This is the cover the owner sees and lifts the pool cleaner by. Datum: floor level at the plan centre, face toward −y; mm.

It stands on four towers at (±76,−26) and (±74,48), z 166, each with a cup 8.4 wide and a 4.2 screw from below. The hose axis is at y 6: a 45 mm cuff stands there from z 182 and widens to 49 at z 238. Beneath it a turning gear carries a 68 mm washer, top at z 162.5, which must not rise. A second gear, top also z 162.5, at (−22.2,68.4), must stay on its pin. A bumper ring surrounds the foot, radius 151.7 inside at z 62. Behind, a screen 76 wide up to z 120 needs free inflow.

Lifted full of water it carries about 100 N. Air must leave as it sinks, and sand mustn't collect round the cuff. Full sun, chlorine. The front shows a diver's mask with two raised eyes. 40,000 a year.

Sun decides the material: ASA keeps its colour and toughness where ABS fades. It is moulded with the cavity lifting straight up, so mask, brow and eyes all have bevels that draw, and the eyes' lower bevels run down into the ledge.

The shell is half an ellipsoid, 296 mm across and 2.6 mm thick, inside the bumper. Four bosses reach down to the towers. The block to grip lies behind all four, so the lifted cleaner tips and hangs mainly from the rear two: 100 N is about 50 N a screw, which is little for a 4.2 thread in ASA. At the top a collar surrounds a well that narrows from 90 to about 59 mm, leaving about 7 mm round the cuff. The well's tube ends 0.3 mm above the washer and so holds the gear down. A crossed rib does the same for the second gear, 0.4 mm above it.

A raised block behind the collar is there to grip. Its sides lean 3°, so at a wet friction of 0.3 a hand that only squeezed them would need 50 / (0.3 − 0.05) = 200 N to lift 100 N, about twice what it can: the cleaner would slip from the hand. So the block's back has a finger recess under its top, 68 mm wide, 22 high and 22 deep, or 15 at its two ends, where the back curves away. It is walled off inside and formed by a slide from the rear; the second gear's rib hangs from its floor. Its roof is at least 2.6 mm thick. Even if only its inner edge held it, 100 N at the lip would bend it with 100 × 22 / (68 × 2.6² / 6) = 29 N/mm², and ASA yields at 40 or more. Hung from there the cleaner tips about 30°, as its weight lies some 70 mm ahead of the fingers and 120 below them. The recess's roof then slopes, and 100 × sin 30° = 50 N draws it off the fingertips, where friction holds only 0.3 × 87 = 26 N. The thumb must hold the other 24 N, about a quarter of what a hand can squeeze, hooked over the well's rear rim, where the cuff leaves it 22 mm. The hold is still to be tested so, tipped and with wet hands. Eight 3.2 mm holes let air out, four notches at the well's foot let sand out, and an 88 mm wide notch at the rear feeds the screen.

The part in build123d (millimetres):

```python
"""Dome."""

import functools
from itertools import accumulate, pairwise
from math import acos, atan2, cos, degrees, hypot, pi, radians, sin, sqrt, tan
from build123d import *

DRAFT = 1.0
SLIGHT = 0.6  # draft of ribs, bosses, bores and journals
SIDES = (-1, 1)
PILOT_D = 3.3
CONE_Y = 6
STEER_Y = 72  # an axis from which the second gear's place is worked out
SKIN = (148, 166, 56)
VISOR = (147.5, 163.5, 61)  # the raised frame round the mask
MASK_FLOOR = (142, 162, 56)
EYE_FACE = (145.5, 165, 56)
DOME_RIM_Z, DOME_WALL, MASK_ROUND = 58, 2.6, 4
VISOR_EDGE = [((0, 208.5), (0, 205.5)), ((35, 205), (33, 202)), ((66, 193), (63, 189.5)), ((87, 172), (84, 170)), ((99, 149), (96, 148)), ((104, 124), (101, 124)), ((105, 100), (102, 100)), ((105, 66), (102, 66))]  # x, z at foot and crest
BROW = [((0, 191), (0, 201)), ((28, 187), (30, 197)), ((53, 176), (58, 185)), ((72, 161), (79, 167)), ((84, 145), (91, 148)), ((90, 127), (98, 126))]  # x, z on the mask's floor and at its rim
LEDGE = [((0, 140), (0, 135.5)), ((10, 137), (8, 133)), ((19, 129), (16, 125)), ((28, 122.5), (26, 117)), ((39, 120.5), (39, 114.5)), ((55, 121), (55, 116)), ((74, 123.5), (75, 120)), BROW[-1]]
EYE_X, EYE_Z, EYE_WIDE, EYE_HIGH, EYE_LEAN, EYE_BEVEL, EYE_SAG = 35.5, 153.5, 42, 55, 5, 2.5, 9
EAR_Y, EAR_FOOT_Z, EAR_X, EAR_ROUND = 2, 72, (76, 152), 4
EAR_STEPS = [((147, 190, 56), 190.5, (64, 45)), ((146, 207, 56), 184, (53, 38))]  # face, top, and half widths at root and tip
EAR_ARCH = [(1, 0), (0.92, 0.52), (0.58, 0.87), (0, 1)]
COLLAR_Z, COLLAR_R, COLLAR_DRAFT, COLLAR_ROUND, COLLAR_BLEND = 217.5, 56.5, 3, 3, 4
BLOCK_CORNER, BLOCK_Y, BLOCK_STEP, BLOCK_STEP_Z, BLOCK_STEP_X, BLOCK_STEP_DRAFT = (43, 75), 86, 4, 199, 44, 14
RECESS_WIDE, RECESS_Y, RECESS_Z = 68, 64, 192.5  # finger recess in the block's back: its width, inner end and floor
WELL_R, WELL_BORE_R, WELL_Z, WELL_ROUNDS = 45, 30, 203, (3, 8)
WELL_DRAIN, WELL_DRAINS = (14, 5), 4  # notches that let the sand out of the well
VENT_D, VENT_R, VENT_FIRST, VENT_STEP, VENTS = 3.2, 50, 3, -15.5, 4
INTAKE_WIDE, INTAKE_Z = 88, 108  # notch behind the screen
TOWERS = [(s * x, y) for x, y in ((76, -26), (74, 48)) for s in SIDES]
TOWER_Z = 166
DOME_BOSS_D = 8
PINION_TEETH = 10
SPINDLE_MODULE = 0.8
SPINDLE_TEETH = 36
IDLER_MODULE = 1.25
IDLER_TEETH = 40
IDLER_Z = 150
IDLER_HIGH = 12.5
CONE_MODULE, CONE_TEETH, CONE_GEAR_Z = 1.25, 96, 156
GEAR_FACE = 5
RING_THICK = 1.5
SPINDLE = (0, STEER_Y + SPINDLE_MODULE * (PINION_TEETH + SPINDLE_TEETH) / 2)
CONE_TOP_Z = CONE_GEAR_Z + GEAR_FACE
WELL_END_Z = CONE_TOP_Z + RING_THICK + 0.3
_far, _near, _span = CONE_MODULE * (PINION_TEETH + CONE_TEETH) / 2, IDLER_MODULE * (PINION_TEETH + IDLER_TEETH) / 2, SPINDLE[1] - CONE_Y
_along = (_far**2 - _near**2 + _span**2) / (2 * _span)
IDLER = (-sqrt(_far**2 - _along**2), CONE_Y + _along)


def lean(high, draft=SLIGHT):
    return high * tan(radians(draft))


def polar(radius, angle, centre=(0, 0)):
    return centre[0] + radius * cos(radians(angle)), centre[1] + radius * sin(radians(angle))


def outline(points, radius=0):
    with BuildSketch(mode=Mode.PRIVATE) as s:
        with BuildLine():
            Polyline(*points, close=True)
        make_face()
        if radius:
            fillet(s.vertices(), radius)
    return s.sketch


def oblong(x0, x1, y0, y1, radius=0):
    return outline([(x0, y0), (x1, y0), (x1, y1), (x0, y1)], radius)


def drafted(sketch, z0, z1, draft=SLIGHT, mode=Mode.ADD, plane=Plane.XY):
    """Extrudes a sketch from z0 toward z1, narrowing by the draft."""
    solids = [extrude(f, amount=abs(z1 - z0), taper=draft, mode=Mode.PRIVATE) for f in sketch.faces()]
    add([plane.location * Pos(0, 0, z0) * (s if s.center().Z * (z1 - z0) > 0 else s.mirror(Plane.XY)) for s in solids], mode=mode)


def block(x0, x1, y0, y1, z0, z1, radius=0, draft=SLIGHT, mode=Mode.ADD, plane=Plane.XY):
    drafted(oblong(x0, x1, y0, y1, radius), z0, z1, draft, mode, plane)


def posts(places, d, z0, z1, draft=SLIGHT, mode=Mode.ADD, plane=Plane.XY):
    """Round bosses, d across at z0, that narrow toward z1."""
    high = abs(z1 - z0)
    seats = [Plane((x, y, z0), x_dir=(1, 0, 0), z_dir=(0, 0, z1 - z0)) for x, y in places]
    solids = [Solid.make_cone(d / 2, d / 2 - lean(high, draft), high, s) if draft else Solid.make_cylinder(d / 2, high, s) for s in seats]
    add([plane.location * s for s in solids], mode=mode)


def holes(places, d, z0, z1, draft=0, plane=Plane.XY):
    posts(places, d, z0, z1, draft, Mode.SUBTRACT, plane)


def pilots(places, d, mouth_z, end_z):
    """Drafted holes for thread-forming screws or an insert, d across at half their depth."""
    holes(places, d + lean(abs(end_z - mouth_z)), mouth_z, end_z, SLIGHT)


def turned(points, x=0, y=0, mode=Mode.ADD):
    """Revolves (radius, z) points about an upright through x, y."""
    add(Pos(x, y) * revolve(Plane.XZ * outline(points), Axis.Z, mode=Mode.PRIVATE), mode=mode)


def cap(shape, inset, foot_z):
    """Half an ellipsoid of revolution, standing on foot_z, with its seam at the back."""
    r, rise, centre = shape[0] - inset, shape[1] - inset, shape[2]
    with BuildPart(mode=Mode.PRIVATE) as p:
        with BuildSketch(Plane.YZ):
            with Locations((0, centre)):
                Ellipse(r, rise)
            with Locations((0, foot_z)):
                Rectangle(2 * r, 2 * rise, align=Align.MIN, mode=Mode.INTERSECT)
        revolve(axis=Axis.Z)
    return p.part


def on_cap(shape, x, z, inset=0):
    r, rise, centre = shape
    point = Vector(x, -sqrt(r * r * (1 - ((z - centre) / rise) ** 2) - x * x), z)
    return point - Vector(x / r**2, point.Y / r**2, (z - centre) / rise**2).normalized() * inset


def bevel(rows, foot_cap, crest_cap, inset):
    """(foot, crest) points of a bevel on the face, from left to right; rows give its right half. Inside the wall it lies toward its crest."""
    right = []
    for a, b in rows:
        shift = (Vector(b) - Vector(a)).normalized() * inset * 0.5
        right.append([on_cap(shape, x + shift.X, z + shift.Y, inset) for shape, (x, z) in ((foot_cap, a), (crest_cap, b))])
    return [[Vector(-p.X, p.Y, p.Z) for p in pair] for pair in right[:0:-1]] + right


def bevelled(curves, past=0.35):
    """The solid within a closed bevel, which runs on past its foot and crest to flat ends inside and in front of the dome."""
    rings = [[[foot + (crest - foot) * t for foot, crest in curve] for curve in curves] for t in (-past, 1 + past)]
    ends = [[[Vector(p.X * k, y, SKIN[2] + (p.Z - SKIN[2]) * k) for p in curve] for curve in ring] for ring, y, k in ((rings[0], -30, 0.8), (rings[1], -170, 1))]
    closed = len(curves) == 1
    runs = [[0, *accumulate((b - a).length for a, b in pairwise(curve + curve[:closed]))] for curve in rings[0]]
    wires = [Wire([Edge.make_spline(curve, periodic=closed, parameters=run) for curve, run in zip(ring, runs)]) for ring in (ends[0], *rings, ends[1])]
    return Solid.make_loft(wires, ruled=True)


def eye(side, inset):
    """A raised oval; its bevel runs down into the ledge, so that it draws from the mould."""
    rim = []
    for angle in range(-90, 270, 30):
        u, v = polar(1, angle)
        pair = []
        for shape, grow, sag in ((MASK_FLOOR, EYE_BEVEL, -EYE_SAG * min(v, 0)), (EYE_FACE, 0, 0)):
            x, z = (EYE_WIDE / 2 + grow - inset / 2) * u, (EYE_HIGH / 2 + grow - inset / 2) * v - sag
            pair.append(on_cap(shape, side * (EYE_X + x - grow / 2 - lean(z + sag, EYE_LEAN)), EYE_Z + z, inset))
        rim.append(pair)
    return bevelled([rim]) & cap(EYE_FACE, inset, DOME_RIM_Z)


def mask_recess(inset):
    """What the mask takes out of the dome: a bevelled recess, less the two eyes."""
    brow, ledge = (bevel(rows, MASK_FLOOR, VISOR, inset) for rows in (BROW, LEDGE))
    with BuildPart(mode=Mode.PRIVATE) as p:
        add(bevelled([brow, ledge[::-1]]))
        add(cap(MASK_FLOOR, inset, DOME_RIM_Z), mode=Mode.SUBTRACT)
        for side in SIDES:
            add(eye(side, inset), mode=Mode.SUBTRACT)
    return p.part


def visor(inset):
    """The frame round the mask; its sides run down as two creases that die into the dome."""
    arch = bevel(VISOR_EDGE, (SKIN[0] - 0.3, SKIN[1] - 0.3, SKIN[2]), (VISOR[0] + 1, VISOR[1] + 0.5, VISOR[2]), inset)
    return bevelled([arch, [arch[-1], arch[0]]]) & cap(VISOR, inset, DOME_RIM_Z + 12)


def collar_outline(inset):
    r, (x, y) = COLLAR_R - inset, (BLOCK_CORNER[0] - inset, BLOCK_CORNER[1] - inset)
    touch = polar(r, degrees(atan2(y - CONE_Y, x) - acos(r / hypot(x, y - CONE_Y))), (0, CONE_Y))
    with BuildSketch(mode=Mode.PRIVATE) as s:
        with BuildLine():
            ThreePointArc((-touch[0], touch[1]), (0, CONE_Y - r), touch)
            Line(touch, (x, y))
            ThreePointArc((x, y), (0, BLOCK_Y - inset), (-x, y))
            Line((-x, y), (-touch[0], touch[1]))
        make_face()
        fillet(s.vertices().group_by(Axis.Y)[-1], 8 - inset)
    return s.sketch


def ear(face, top, half_widths, inset):
    """One step of the right side boss: an arch, faced by an ellipsoid that sinks into the dome below."""
    with BuildPart(mode=Mode.PRIVATE) as p:
        for x, half in zip(EAR_X, half_widths):
            with BuildSketch(Plane.YZ.offset(x)):
                with BuildLine(Location((EAR_Y, EAR_FOOT_Z))):
                    w, h = half - inset, top - inset - EAR_FOOT_Z
                    Spline(*[(-u * w, v * h) for u, v in EAR_ARCH], *[(u * w, v * h) for u, v in EAR_ARCH[-2::-1]])
                    Line((w, 0), (-w, 0))
                make_face()
        loft(ruled=True)
        add(cap(face, inset, DOME_RIM_Z), mode=Mode.INTERSECT)
        fillet(p.edges().filter_by(lambda e: e.center().X > EAR_X[0] + 1 and e.center().Z > top - 20), EAR_ROUND - inset)
    return p.part


def finger_recess(inset):
    """What the fingers' recess takes out of the block: a slide draws it to the rear. With an inset it includes the walls, which draw from the core below."""
    x, front, back = RECESS_WIDE / 2 + inset, RECESS_Y - inset, BLOCK_Y + 14
    with BuildPart(mode=Mode.PRIVATE) as p:
        if inset:
            block(-x, x, front, back, COLLAR_Z, RECESS_Z - inset)
        else:
            block(-x, x, RECESS_Z, COLLAR_Z - DOME_WALL, -back, -front, 3, plane=Plane.XZ)
    return p.part


@functools.cache
def dome_form(inset, foot_z):
    """The dome as a solid: its outside, or with an inset the room within."""
    root_z = 175
    with BuildPart(mode=Mode.PRIVATE) as p:
        add(cap(SKIN, inset, foot_z))
        # Collar and the raised block behind it, with a sloping step round its back
        with BuildPart(mode=Mode.PRIVATE) as collar:
            drafted(collar_outline(inset - lean(COLLAR_Z - root_z, COLLAR_DRAFT)), root_z, COLLAR_Z - inset, COLLAR_DRAFT)
            fillet(collar.edges().group_by(Axis.Z)[-1], max(COLLAR_ROUND - inset, 1))
        add(collar.part)
        if not inset:
            fillet(p.edges(Select.NEW), COLLAR_BLEND)
        with BuildPart(mode=Mode.PRIVATE) as step:
            spread = lean(BLOCK_STEP_Z - root_z + 8, BLOCK_STEP_DRAFT) - inset
            block(-BLOCK_STEP_X - spread, BLOCK_STEP_X + spread, BLOCK_CORNER[1] - 20 - spread, BLOCK_Y + BLOCK_STEP + spread, root_z - 8, BLOCK_STEP_Z - inset, 9 + spread, BLOCK_STEP_DRAFT)
            fillet(step.edges().group_by(Axis.Z)[-1], max(COLLAR_ROUND - inset, 1))
        add(step.part)
        # Side bosses
        for step in EAR_STEPS:
            right = ear(*step, inset)
            add([right, right.mirror(Plane.YZ)])
        add(visor(inset))
        add(mask_recess(inset), mode=Mode.SUBTRACT)
        # The ledge under the mask is rounded; the brow keeps its edge
        if not inset:
            frame = p.faces().filter_by(lambda f: f.inner_wires()).sort_by(lambda f: f.center(CenterOf.BOUNDING_BOX).Y)[0]
            fillet(frame.inner_wires()[0].edges().filter_by(lambda e: e.center().Z < EYE_Z - 12), MASK_ROUND)
        # Well for the hose's cuff; its tube holds the cone gear down
        over, low = 6, WELL_Z - inset * 0.4
        flare = (WELL_R - WELL_BORE_R) / (COLLAR_Z - WELL_Z)
        bore = WELL_BORE_R + inset
        turned([(0, WELL_END_Z), (bore - lean(low - WELL_END_Z, DRAFT), WELL_END_Z), (bore, low), (bore + flare * (COLLAR_Z + over - low), COLLAR_Z + over), (0, COLLAR_Z + over)], 0, CONE_Y, Mode.SUBTRACT)
        circles = p.edges().filter_by(GeomType.CIRCLE).filter_by(lambda e: e.radius < WELL_R + 5 and e.length > pi * WELL_BORE_R).sort_by(Axis.Z)
        for edge, radius in zip((circles[-1], circles[-2]), WELL_ROUNDS):
            fillet(edge, max(radius - inset, 0.5))
        add(finger_recess(inset), mode=Mode.SUBTRACT)
    return p.part


def vents():
    return [(s * x, y) for s in SIDES for x, y in (polar(VENT_R, VENT_FIRST + k * VENT_STEP, (0, CONE_Y)) for k in range(VENTS))]


def intake_outline(grow=0):
    half, low = INTAKE_WIDE / 2 + grow, DOME_RIM_Z - 20
    return outline([(-half - 4, low), (half + 4, low), (half, INTAKE_Z + grow), (-half, INTAKE_Z + grow)], 8)


def well_drains(grow=0):
    wide, high = WELL_DRAIN
    with BuildPart(mode=Mode.PRIVATE) as p:
        for k in range(WELL_DRAINS):
            block(WELL_BORE_R - 3 - grow, WELL_BORE_R + 5, -wide / 2 - grow, wide / 2 + grow, WELL_END_Z - 1, WELL_END_Z + high + grow, draft=5, plane=Plane(Pos(0, CONE_Y) * Rot(0, 0, (k + 0.5) * 360 / WELL_DRAINS)))
    return p.part


@functools.cache
def make_dome():
    with BuildPart() as p:
        add(dome_form(0, DOME_RIM_Z))
        add(dome_form(DOME_WALL, DOME_RIM_Z - 1), mode=Mode.SUBTRACT)
        holes(vents(), VENT_D, COLLAR_Z - DOME_WALL - 1, COLLAR_Z + 1)
        add(well_drains(), mode=Mode.SUBTRACT)
        # Four screw bosses
        with BuildPart(mode=Mode.PRIVATE) as bosses:
            posts(TOWERS, DOME_BOSS_D + 2 * lean(40), TOWER_Z + 40, TOWER_Z)
            add(cap(SKIN, DOME_WALL / 2, DOME_RIM_Z), mode=Mode.INTERSECT)
        add(bosses.part)
        for x, y in TOWERS:
            ceiling = SKIN[2] + (SKIN[1] - DOME_WALL) * sqrt(1 - (hypot(x, y) / (SKIN[0] - DOME_WALL)) ** 2)
            pilots([(x, y)], PILOT_D, TOWER_Z, ceiling - 0.6)
        # A crossed rib under the recess's floor keeps the intermediate gear on its pin
        x, y = IDLER
        for a, b in ((6, 1.2), (1.2, 6)):
            block(x - a, x + a, y - b, y + b, RECESS_Z, IDLER_Z + IDLER_HIGH + 0.4)
        drafted(intake_outline(), -100, -160, 0, Mode.SUBTRACT, Plane.XZ)
    return p.part


result = make_dome()
```
